- Closes one end of an upright hinge shaft, so that two stacked hinge blocks can't slide off it.
- Shaft: 15 mm across, with an M6 thread 13.5 mm deep in its end. The shaft is 0.2 mm longer than the stack, which must stay free to turn.
- At one end the washer faces a block with a 15 mm bore. At the other it faces a bush flange 23 mm across, which turns against it.
- Both blocks have round barrels 36 mm across; nothing may stand out past them.
- Axial load: 600 N, when a helper lifts the strapped-in wearer.
- Straps and clothing brush past the outer face. Dry rooms.
- 240 a year.

The washer must cover the 23 mm flange and stay inside the 36 mm barrel, so I make it 26 mm across. The flange's ring, from 15 to 23 mm, is 239 mm², and 600 N on it is only 2.5 MPa. 6061 is ample, and it is turned from bar, countersunk, drilled and parted off in one go.

A countersunk M6 screw leaves nothing proud for a strap to catch on. Its cone is 3.4 mm deep. A thickness of 4.5 mm leaves about 1.1 mm of straight 6.6 mm hole beneath it. The outer rim has a 1.5 mm chamfer for the same reason as the sunk head.

The screw pulls the washer against the shaft's end and not against the blocks, so the 0.2 mm of play stays. Black anodising finishes it.

CAD program (FreeCAD, mm):

```python
"""Hinge washer."""

import FreeCAD as App
import Part
from FreeCAD import Vector

CLEAR = {2.5: 2.9, 3: 3.4, 4: 4.5, 5: 5.5, 6: 6.6, 8: 9}
HINGE_WASHER = (26, 4.5)


def half_section(profile):
    """A profile of (radius, z), to be revolved."""
    points = [Vector(r, 0, z) for r, z in profile]
    return Part.Face(Part.makePolygon(points + points[:1]))


def broken(profile):
    """The profile with a chamfer at each corner that gives one as its third number."""
    points = []
    for k, (r, z, *size) in enumerate(profile):
        ways = [(Vector(*profile[j % len(profile)][:2]) - Vector(r, z)).normalize() for j in (k - 1, k + 1)]
        points += [(r + way.x * size[0], z + way.y * size[0]) for way in ways] if size else [(r, z)]
    return points


HINGE_WASHER_PROFILE = broken([  # with the countersink of an M6 screw to ISO 10642
    (CLEAR[6] / 2, 0), (HINGE_WASHER[0] / 2, 0), (HINGE_WASHER[0] / 2, HINGE_WASHER[1], 1.5), (6.72, HINGE_WASHER[1]), (CLEAR[6] / 2, HINGE_WASHER[1] - 6.72 + CLEAR[6] / 2)])
profile = HINGE_WASHER_PROFILE

piece = half_section(profile).revolve(Vector(0, 0, 0), Vector(0, 0, 1), 360)

result = piece
Part.show(result)
```
